This panel closes the front of the rover's body and carries the forward sensors. Three a year.

Positions are from the centreline, ahead of the rover's middle, and above the ground, in mm.
- Body sides: their inner faces meet the panel along a line from (363, 600, 467) down to (329, 578, 288), on both sides. M4 screws come through them 16 behind that line, at heights 448, 380 and 313.
- Stereo camera: its bezel, 174 × 70 and 12 thick, is centred at height 329, 657 ahead, and leans back 13° at the bottom. It is fixed to the chassis before the panel goes on from the front.
- Two sensors, each 25 high and 25 deep, stand 664 ahead: the right one at height 441, and the left one at 442.5, on the 1.5 mm foot of a sheet frame that its screws hold too. They are centred 65 to the right and 92 to the left, each with two M3 threads underneath, 45 apart.
- The deck's front edge is at (208, 684, 467). From there the deck rises 25° to the rear, over both sensors.
- A light strip, 6 wide and 12 high, runs along the top on each side.

Dust and thrown soil; no other load.

The body sides lie about 70 to 80 mm behind the front, so the panel has to wrap back to them. Three flat facets do that with straight folds: a centre 422 mm wide that leans with the camera, and a cheek on each side. I use 1.5 mm 5052-H32, laser-cut and bent; three a year rule out a formed skin.

The camera is already in place when the panel arrives. Its window is therefore open at the bottom edge, 184 wide and up to height 366. That leaves 5 mm beside the bezel and about 3 above it.

The centre's top edge folds back into a shelf 45 mm deep at height 441. It holds both sensors under the deck, which clears the left one's top front edge by about 3 mm, with four 3.4 mm holes for screws from below. Each cheek has a 22 mm top flange, on which a light strip is stuck.

At the rear, 26 mm flanges lie inside the body sides. Each has three 5.4 mm holes for clinch nuts, so the screws go in from outside.

The model, in CadQuery:

```python
"""Nose panel. The origin is on the ground under the rover's middle; X points to the rover's left, Y to its rear and Z up."""

import math
import cadquery as cq

X = cq.Vector(1, 0, 0)
Y = cq.Vector(0, 1, 0)
CLEAR = {3: 3.4, 4: 4.5, 5: 5.5, 6: 6.6, 8: 9, 10: 10.3}


def outline(corners):
    """A flat face from corners (point, radius)."""
    face = cq.Face.makeFromWires(cq.Wire.makePolygon([p for p, _ in corners], close=True))
    for p, radius in corners:
        if radius:
            face = face.fillet2D(radius, [min(face.Vertices(), key=lambda v: (v.Center() - p).Length)])
    return face


def corners_of(points):
    return [(p, 0) if isinstance(p, cq.Vector) else p for p in points]


def set_back(corners, origin, way, distance):
    """What is left of an outline beyond a line."""
    out = []
    for (p, radius), (q, _) in zip(corners, corners[1:] + corners[:1]):
        a, b = (p - origin).dot(way) - distance, (q - origin).dot(way) - distance
        out += [(p, radius)] * (a > -1e-6) + ([(p + (q - p) * (a / (a - b)), 0)] if a * b < -1e-9 else [])
    return out


def panels_and_bends(panels, t, radius, inward):
    """The flat faces of a bent piece, their normals into the metal, and the bends between them."""
    rims, normals, bends = [corners_of(corners) for corners, _, _ in panels], [], []
    middles = [sum((p for p, _ in rim), cq.Vector()) * (1 / len(rim)) for rim in rims]
    for k, (corners, parent, _) in enumerate(panels):
        (a, _), (b, _), (c, _) = corners_of(corners)[:3]
        if parent is None:
            normal = (b - a).cross(c - a).normalized()
            normals.append(normal * math.copysign(1, normal.dot(inward)))
            continue
        edge, normal = (b - a).normalized(), normals[parent]
        out, away = ((v - edge * v.dot(edge)).normalized() for v in (a - middles[parent], middles[k] - a))
        angle = math.atan2(away.dot(normal), away.dot(out))
        setback = (radius + t * (angle > 0)) * math.tan(abs(angle) / 2)
        normals.append(normal * math.cos(angle) - out * math.sin(angle))
        rims[parent], rims[k] = set_back(rims[parent], a, -out, setback), set_back(rims[k], a, away, setback)
        bends.append((parent, k, a, edge, out, away, math.degrees(angle), setback))
    lines = [[[(i, n, (p - a).dot(edge)) for n, (p, _) in enumerate(rims[i]) if abs((p - a).dot(way) - setback) < 1e-4] for i, way in ((parent, -out), (k, away))]
             for parent, k, a, edge, out, away, _, setback in bends]
    used, done = [(i, n) for line in lines for side in line for i, n, _ in side], []
    for (parent, k, a, edge, out, away, angle, setback), line in zip(bends, lines):
        ends = [max(min(u for *_, u in side) for side in line), min(max(u for *_, u in side) for side in line)]
        for i, n, u in line[0] + line[1]:
            for end in ends:
                if abs(u - end) < 3 and used.count((i, n)) == 1:
                    rims[i][n] = (rims[i][n][0] + edge * (end - u), 0)
        start, end = (a - out * setback + edge * u for u in ends)
        done.append((start, end, out, normals[parent], angle))
    faces = []
    for (_, _, holes), rim, normal in zip(panels, rims, normals):
        plane = cq.Plane(origin=rim[0][0], xDir=rim[1][0] - rim[0][0], normal=normal)

        def flat(p):
            local = plane.toLocalCoords(p)
            return cq.Vector(local.x, local.y, 0)

        rim_wire = outline([(flat(p), r) for p, r in rim]).outerWire()
        hole_wires = [cq.Wire.makeCircle(d / 2, flat(p), cq.Vector(0, 0, 1)) for p, d in holes]
        faces.append(cq.Face.makeFromWires(rim_wire, hole_wires).moved(cq.Location(plane)))
    return faces, normals, done


def lip(a, b, way, width, inset=(0, 0), radius=3):
    """The corners of a flange on the edge a to b."""
    edge = (b - a).normalized()
    way = (way - edge * way.dot(edge)).normalized() * width
    a, b = a + edge * inset[0], b - edge * inset[1]
    return [a, b, (b + way, radius), (a + way, radius)]


def mirrored(v):
    return cq.Vector(-v.x, v.y, v.z)


CLINCH_HOLE = 5.4
SKIN, SKIN_R, LIP, SCREW_IN = 1.5, 2, 26, 16
SILL_Z, BELT_X, BELT_Z, FLANK_LEAN = 288, 372, 505, 0.19
BROW_Y = -604
NOSE_X = 211
NOSE_Y = -681
NOSE_Z = 441
NOSE_FOOT_Y = -646
CHEEK_Z = 467
WINDOW_X = 92
WINDOW_Z = 366


def on_flank(y, z, inside=0):
    return cq.Vector(BELT_X + FLANK_LEAN * (z - BELT_Z), y, z) - FLANK_OUT * inside


FLANK_OUT = cq.Vector(1, 0, -FLANK_LEAN).normalized()
NOSE_TOP, NOSE_FOOT, CHEEK_TOP = cq.Vector(NOSE_X, NOSE_Y, NOSE_Z), cq.Vector(NOSE_X, NOSE_FOOT_Y, SILL_Z), on_flank(BROW_Y + 4, CHEEK_Z, SKIN)
CHEEK_OUT = (NOSE_FOOT - NOSE_TOP).cross(CHEEK_TOP - NOSE_TOP).normalized()
CHEEK_FOOT = (lambda p: p - Y * ((p - NOSE_TOP).dot(CHEEK_OUT) / CHEEK_OUT.y))(on_flank(0, SILL_Z, SKIN))


def row(a, b, way, inset, shares):
    """Screws along the edge a to b."""
    edge = (b - a).normalized()
    return [a + (b - a) * share + (way - edge * way.dot(edge)).normalized() * inset for share in shares]


NOSE_SCREWS = row(CHEEK_TOP, CHEEK_FOOT, Y, SCREW_IN, (0.12, 0.5, 0.87))
SHELF, DEPTH_CAMERA_X, RANGER_X, SHELF_SCREW_Y = 45, -65, 92, NOSE_Y + 17


def shelf_screws(x):
    return [cq.Vector(x + side * 22.5, SHELF_SCREW_Y, NOSE_Z) for side in (-1, 1)]


def on_nose(x, z):
    return NOSE_FOOT + (NOSE_TOP - NOSE_FOOT) * ((z - SILL_Z) / (NOSE_Z - SILL_Z)) + X * (x - NOSE_X)


def nose_panels():
    """The panels, each with its corners, its parent and its holes."""
    window = [on_nose(WINDOW_X, SILL_Z), (on_nose(WINDOW_X, WINDOW_Z - 8), 8), (on_nose(WINDOW_X - 30, WINDOW_Z), 8)]
    window += [(mirrored(p), r) for p, r in reversed(corners_of(window))]
    panels = [([mirrored(NOSE_TOP), NOSE_TOP, NOSE_FOOT, *window, mirrored(NOSE_FOOT)], None, []),
              (lip(mirrored(NOSE_TOP), NOSE_TOP, Y, SHELF, (14, 14)), 0, [(p, CLEAR[3]) for x in (DEPTH_CAMERA_X, RANGER_X) for p in shelf_screws(x)])]
    for side in (lambda v: v, mirrored):
        cheek = len(panels)
        panels += [([side(p) for p in (NOSE_TOP, NOSE_FOOT, CHEEK_FOOT, CHEEK_TOP)], 0, []),
                   (lip(side(NOSE_TOP), side(CHEEK_TOP), side(-CHEEK_OUT), 22, (8, 22)), cheek, []),
                   (lip(side(CHEEK_TOP), side(CHEEK_FOOT), Y, LIP, (10, 10)), cheek, [(side(p), CLINCH_HOLE) for p in NOSE_SCREWS])]
    return panels


faces, normals, bends = panels_and_bends(nose_panels(), SKIN, SKIN_R, Y)
pieces = [cq.Solid.extrudeLinear(face, normal * SKIN) for face, normal in zip(faces, normals)]
for start, end, out, normal, angle in bends:
    thick = normal * SKIN
    centre = start + normal * (SKIN_R + SKIN if angle > 0 else -SKIN_R)
    section = cq.Face.makeFromWires(cq.Wire.makePolygon([start, end, end + thick, start + thick], close=True))
    pieces.append(cq.Solid.revolve(section, abs(angle), centre, centre + out.cross(normal) * angle))

result = cq.Workplane("XY").newObject(pieces).combine()
```
